Customers get three spare cable ports and one air port on the robot's elbow. One plate carries all four and closes the hollow behind.

Datum: the centre of a 104 mm round opening in the elbow casting, x up. The flat face round it is bounded by two circles, radius 69.6 mm about x +36 and radius 61.6 mm about x −36, joined by tangents. It has M5 threads at (89, 0), (29, ±56) and (−83, 0).

Each cable port is a 22 mm hole with a blanking cap. The cap's head is 34 mm across. Its barbs snap behind sheet up to 4 mm thick and reach 11.4 mm from the port's centre. The air port takes a blanked M10 elbow, 14 mm across flats.

Only hands load it. IP54, oil mist, 600 a year.

I use 4 mm mild steel, laser-cut and painted. That is the thickest sheet the caps accept, and the air port's thread needs all of it: M10 gets only 4 / 1.5 = 2.7 turns. That will do for a blanked elbow; a line that gets pulled would want a nut behind.

At full thickness the caps couldn't be relied on to snap in: with some 0.1 mm of paint on each face the plate is 4.2 mm thick, 0.2 mm more than they accept, and the sheet itself may be rolled thicker. So each port has a spot face in the back, 26 mm across, that leaves 3.5 mm of steel, or 3.7 mm painted. The 3.5 mm is measured from the front, whatever the sheet's thickness. The spot faces reach 51.6 mm from the centre, just short of the opening's rim, and the air port's thread keeps its 4 mm.

The outline follows the casting's face about 3.5 mm inside it, with radii of 66 and 58 mm.

The ports must sit over the opening, or their barbs would hit its rim. I place them at (36, 14), (−1, 17) and (−38, 3), so the barbs stay within about 50 mm of the centre, where the rim is at 52. Neighbouring cap heads are then 3 mm apart or more. The air port goes at (33, −20), clear of the nearest cap.

Painted sheet held by four screws won't keep to IP54 by itself. I have it fitted on a bead of oil-resistant sealant round the opening, inside the screws, with the same sealant on the elbow's thread and under the head of each cap, which sits some 0.3 mm loose on 3.7 mm. Whatever is taken off later needs fresh sealant when it goes back.

The part in build123d (millimetres):

```python
"""Port plate."""

import math
from collections import namedtuple
from build123d import *

FLIP = Rot(180, 0, 0)
HERE = Location()


def up(z):
    return Pos(0, 0, z)


def polar(radius, angle, centre=(0, 0)):
    return (centre[0] + radius * math.cos(math.radians(angle)), centre[1] + radius * math.sin(math.radians(angle)))


PITCH = {3: 0.5, 4: 0.7, 5: 0.8, 6: 1, 8: 1.25, 10: 1.5, 12: 1.75, 16: 2, 20: 2.5}
TAP_DRILL = {3: 2.5, 4: 3.3, 5: 4.2, 6: 5, 8: 6.8, 10: 8.5, 12: 10.2, 16: 14, 20: 17.5}
Holes = namedtuple("Holes", "kind d depth places")  # drill, flat, ream, gauge (reamed down to the drill's point) or tap; places at the mouths, z out of the metal
Flat = namedtuple("Flat", "name at length width depth")
Sheet = namedtuple("Sheet", "t outline holes leg leg_holes windows radius", defaults=((), (), (), (), 0))  # holes (x, y, d); a leg stands up along y = 0
PORT_R = (66, 58)
PORT_STEP = 72
PORTS, AIR_PORT = [(36, 14), (-1, 17), (-38, 3)], Pos(33, -20, 4)  # the spare user ports, blanked and with nothing behind them
PORT_SPOTS = [(89, 0), (29, 56), (29, -56), (-83, 0)]
PORT_PLATE = Sheet(4, None, [(*p, 5.5) for p in PORT_SPOTS] + [(*p, 22) for p in PORTS])
PORT_PLATE_HOLES = [Holes("tap", 10, 7, [AIR_PORT]),
                    Holes("flat", 26, PORT_PLATE.t - 3.5, [Pos(*p) * FLIP for p in PORTS])]  # spot faces in the back, which leave 3.5 of steel for the caps' barbs


def spun(profile, at=HERE):
    """A solid of revolution about z from corners (radius, z), or (radius, z, fillet)."""
    with BuildPart() as body:
        with BuildSketch(Plane.XZ):
            add(outlined(profile))
        revolve(axis=Axis.Z)
    return at * body.part


def outlined(corners, radius=0):
    """A face through corners (x, y) or (x, y, fillet); radius rounds all of them."""
    points = [c[:2] for c in corners]
    if sum(a[0] * b[1] - a[1] * b[0] for a, b in zip(points, points[1:] + points[:1])) < 0:
        points.reverse()
    with BuildSketch() as face:
        Polygon(*points, align=None)
        if radius:
            fillet(face.vertices(), radius)
        for x, y, r in (c for c in corners if len(c) == 3):
            fillet(face.vertices().sort_by_distance((x, y, 0))[0], r)
    return face.sketch


def prism(face, low, high, at=HERE):
    return at * up(low) * Solid.extrude(face.faces()[0], (0, 0, high - low))


def lobed(radii, step):
    """Two circles, step apart along -x, and the tangents between them."""
    lean = 90 + math.degrees(math.asin((radii[0] - radii[1]) / step))
    with BuildSketch() as face:
        with BuildLine():
            ThreePointArc(polar(radii[0], -lean), (radii[0], 0), polar(radii[0], lean))
            Line(polar(radii[0], lean), polar(radii[1], lean, (-step, 0)))
            ThreePointArc(polar(radii[1], lean, (-step, 0)), (-step - radii[1], 0), polar(radii[1], -lean, (-step, 0)))
            Line(polar(radii[1], -lean, (-step, 0)), polar(radii[0], -lean))
        make_face()
    return face.sketch


def drilled(holes):
    """What drills, reamers and taps take away."""
    tools = []
    for kind, d, depth, places in holes:
        core = TAP_DRILL[d] if kind == "tap" else d - 0.3 if kind == "ream" else d
        deep = drill_depth(kind, d, depth)
        profile = [(0, 0), (d / 2, 0), (d / 2, -depth)] + [(core / 2, -depth), (core / 2, -deep)] * (core < d) + [(0, -deep - 0.182 * core * (kind != "flat"))]
        tool = spun(profile)
        tools += [place * tool for place in places]
    return tools


def drill_depth(kind, d, depth):
    return depth + (2 * PITCH[d] if kind == "tap" else 1 if kind == "ream" else 0)


def machine(seats=(), holes=()):
    """Cuts seats, flats and holes from the part that is being built."""
    for s in seats:
        corners = [(x * s.length / 2, y * s.width / 2) for x, y in ((-1, -1), (1, -1), (1, 1), (-1, 1))] if isinstance(s, Flat) else None
        if corners:
            add(prism(outlined(corners, 10), 0, s.depth, s.at), mode=Mode.SUBTRACT)
        else:
            mouth = [(s.d / 2, s.depth - 1), (s.d / 2 + 1, s.depth)] if s.fit else [(s.d / 2, s.depth)]
            add(spun([(0, 0), (s.d / 2, 0), *mouth, (0, s.depth)], s.at), mode=Mode.SUBTRACT)
    for group in holes:
        add(drilled([group]), mode=Mode.SUBTRACT)


def sheet_face(outline, holes, windows=()):
    with BuildSketch() as face:
        if isinstance(outline, list):
            add(outlined(outline))
        elif isinstance(outline, Sketch):
            add(outline)
        else:
            Circle(outline / 2)
        for x, y, d in holes:
            with Locations((x, y)):
                Circle(d / 2, mode=Mode.SUBTRACT)
        for x, y, w, h in windows:
            with Locations((x, y)):
                Rectangle(w, h, mode=Mode.SUBTRACT)
    return face.sketch


def port_outline(rim=0):
    return Pos(PORT_STEP / 2, 0) * lobed([r + rim for r in PORT_R], PORT_STEP)


piece = PORT_PLATE._replace(outline=port_outline())
holes = PORT_PLATE_HOLES

t, outer = piece.t, piece.t + (piece.radius or piece.t)
with BuildPart() as part:
    extrude(sheet_face(piece.outline, piece.holes, piece.windows), t)
    if piece.leg:
        extrude(Plane.XZ * sheet_face(piece.leg, piece.leg_holes), -t)
        with BuildSketch(Plane.YZ.offset(piece.leg[-1][0])):
            with Locations((outer, outer)):
                Circle(outer)
                Circle(outer - t, mode=Mode.SUBTRACT)
            Rectangle(outer, outer, align=Align.MIN, mode=Mode.INTERSECT)
        extrude(amount=piece.leg[0][0] - piece.leg[-1][0])
    machine(holes=holes)

result = part.part
```
